If a toy car pulls to one side, its owner shifts the point to which the steering springs back. This part carries the centring spring and makes that shift. Datum: front axle centre; x left, y rearward, z up.

- Spring: 5 mm across, 24 long when fitted, on a loose 3 × 55 mm steel pin along x, at y = 20.5, z = −10.2. Force 5.8 N, up to 8.8 N at lock when fully shifted.
- The rack above has its underside at z = −7.4. Its lugs hold the spring's upper half, at x = ±12 to ±14, and move 7.5 mm each way.
- Housing floor: z = −22.4 to −20, with two slots along x at y = 20.5: 2.9 wide at x = 0 and 3.8 wide at x = 12. The inner faces of its side walls are at x = ±28 beside the pin.
- Shift: 1.2 mm each way, by finger from below, then locked.
- 50,000 a year.

Rack and slide have to share the spring's ends. The slide takes the lower half with two cheeks at x = ±12, which stop at z = −10.3, just under the spring's axis, so the rack's lugs pass above them. At 8.8 N a 2 mm thick cheek sees only a few MPa, so ABS is enough.

The guide pin keeps the long spring from buckling. Two eyes hold it in 3.1 mm holes. They stand 23 mm from the middle: the lugs reach 14 + 7.5 = 21.5, the trim adds 1.2, and 0.3 mm is left. Their tops stay 0.15 mm under the rack. The pin is loose in them; the housing's side walls, 0.5 mm beyond its ends, keep it from sliding out.

The body is a hollow bar with walls of about 1.3 mm, open below, so it draws easily from the mould; side cores form the eyes' holes.

A 3.2 mm knob goes through the wider slot and stands 2.6 mm below the floor, enough for a fingertip. A tapping screw through the other slot clamps the slide to the floor once the car runs straight.

The model, in build123d:

```python
"""Trim slide. It carries the centring spring on a guide pin: two cheeks take the spring's ends, and two eyes hold the pin."""

import math
from build123d import *

DRAFT, RIB_DRAFT = 1, 0.6
LEAD_IN = 0.3
PILOT_D = 2.2
RACK_TRAVEL = 7.5
FLOOR_Z = -20
RACK_Y = (17.8, 23.2)
RACK_Z = -7.4
SPRING_Z, SPRING_WINDOW, LUG_T, GUIDE_PIN = -10.2, 12, 2, (3, 55)  # the window reaches so far each way
CENTRING_SPRING = dict(wire=0.5, outer=5, active_coils=20, free_length=40.5, fitted_length=2 * SPRING_WINDOW)  # 5.8 N at the centre, 8.4 N at lock
TRIM, TRIM_SCREW_X, TRIM_KNOB_X = 1.2, 0, 12


def tan(degrees):
    return math.tan(math.radians(degrees))


def outline(corners, z, inset=0.0):
    """The closed line through the corners at height z, moved inward by inset."""
    if sum(a[0] * b[1] - a[1] * b[0] for a, b in zip(corners, corners[1:] + corners[:1])) < 0:
        corners = corners[::-1]
    points, arcs = [Vector(c[0], c[1], z) for c in corners], []
    for k, corner in enumerate(corners):
        come, go = (points[k] - points[k - 1]).normalized(), (points[(k + 1) % len(points)] - points[k]).normalized()
        inward = Vector(-come.Y - go.Y, come.X + go.X)
        tip, way = points[k] + inward * inset / (1 + come.dot(go)), math.copysign(1, come.cross(go).Z)
        radius = max(corner[2] - way * inset, 0.3) if len(corner) > 2 and corner[2] else 0
        half = math.acos(min(come.dot(go), 1)) / 2
        arcs.append((tip - come * radius * math.tan(half), tip + inward.normalized() * way * radius * (1 / math.cos(half) - 1), tip + go * radius * math.tan(half)))
    edges = []
    for arc, following in zip(arcs, arcs[1:] + arcs[:1]):
        if (arc[0] - arc[2]).length > 1e-6:
            edges.append(Edge.make_three_point_arc(*arc))
        if (arc[2] - following[0]).length > 1e-6:
            edges.append(Edge.make_line(arc[2], following[0]))
    return Wire(edges)


def slab(corners, z0, z1, inset=0.0, draft=DRAFT):
    """The outline extruded from z0 to z1; it narrows toward z1 by the draft."""
    if not draft:
        return Solid.extrude(Face(outline(corners, z0, inset)), (0, 0, z1 - z0))
    return Solid.make_loft([outline(corners, z0, inset), outline(corners, z1, inset + abs(z1 - z0) * tan(draft))], True)


def cone(at, d, z0, z1, draft=RIB_DRAFT):
    """A round post or hole of diameter d at z0; it narrows toward z1 by the draft."""
    plane, high = Plane((at[0], at[1], z0), x_dir=(1, 0, 0), z_dir=(0, 0, z1 - z0)), abs(z1 - z0)
    return Solid.make_cone(d / 2, d / 2 - high * tan(draft), high, plane) if draft else Solid.make_cylinder(d / 2, high, plane)


def rod(at, d, z0, z1):
    return cone(at, d, z0, z1, 0)


def post(at, d, tip, root):
    return cone(at, d, tip, root, -RIB_DRAFT)


def lead_in(at, d, mouth, floor):
    """The countersink of a hole."""
    return cone(at, d + 2 * LEAD_IN, mouth, mouth + math.copysign(2 * LEAD_IN, floor - mouth), 45)


def pilot(at, mouth, floor):
    return cone(at, PILOT_D, mouth, floor).fuse(lead_in(at, PILOT_D, mouth, floor))


def rect(x0, x1, y0, y1, r=0):
    return [(x0, y0, r), (x1, y0, r), (x1, y1, r), (x0, y1, r)]


def block(x0, x1, y0, y1, z0, z1):
    return slab(rect(x0, x1, y0, y1), z0, z1, draft=0)


def along_x(solid):
    """Lays a solid that was drawn from the side into a piece that is drawn from above."""
    return Plane.YZ.location * solid


def grow(*solids):
    add(list(solids))


def carve(*solids):
    add(list(solids), mode=Mode.SUBTRACT)


RACK_MIDDLE = sum(RACK_Y) / 2


def guide_way(play, x0=-30, x1=30):
    return along_x(rod((RACK_MIDDLE, SPRING_Z), GUIDE_PIN[0] + play, x0, x1))


TRIM_EYE = SPRING_WINDOW + LUG_T + RACK_TRAVEL + TRIM + 0.3  # the rack's lugs stop short of the slide's eyes

y, top, end = RACK_MIDDLE, SPRING_Z - CENTRING_SPRING["outer"] / 2 - 0.2, TRIM_EYE + 2.2
plan = rect(-end, end, *RACK_Y)
with BuildPart() as slide:
    grow(slab(plan, FLOOR_Z, top, draft=RIB_DRAFT))
    carve(slab(plan, FLOOR_Z, top - 1.4, 1.3, RIB_DRAFT))
    grow(post((TRIM_SCREW_X, y), 4.8, FLOOR_Z, top - 1), post((TRIM_KNOB_X, y), 3.2, FLOOR_Z - 5, top - 1))
    for s in (1, -1):
        grow(block(s * SPRING_WINDOW, s * (SPRING_WINDOW + LUG_T), RACK_Y[0] + 0.1, RACK_Y[1] - 0.1, top, SPRING_Z - 0.1))
        grow(slab(rect(s * TRIM_EYE, s * (end - 0.1), RACK_Y[0] + 0.1, RACK_Y[1] - 0.1), top, RACK_Z - 0.15, draft=RIB_DRAFT))
    carve(pilot((TRIM_SCREW_X, y), FLOOR_Z, top - 0.8), guide_way(0.1))

result = slide.part
```
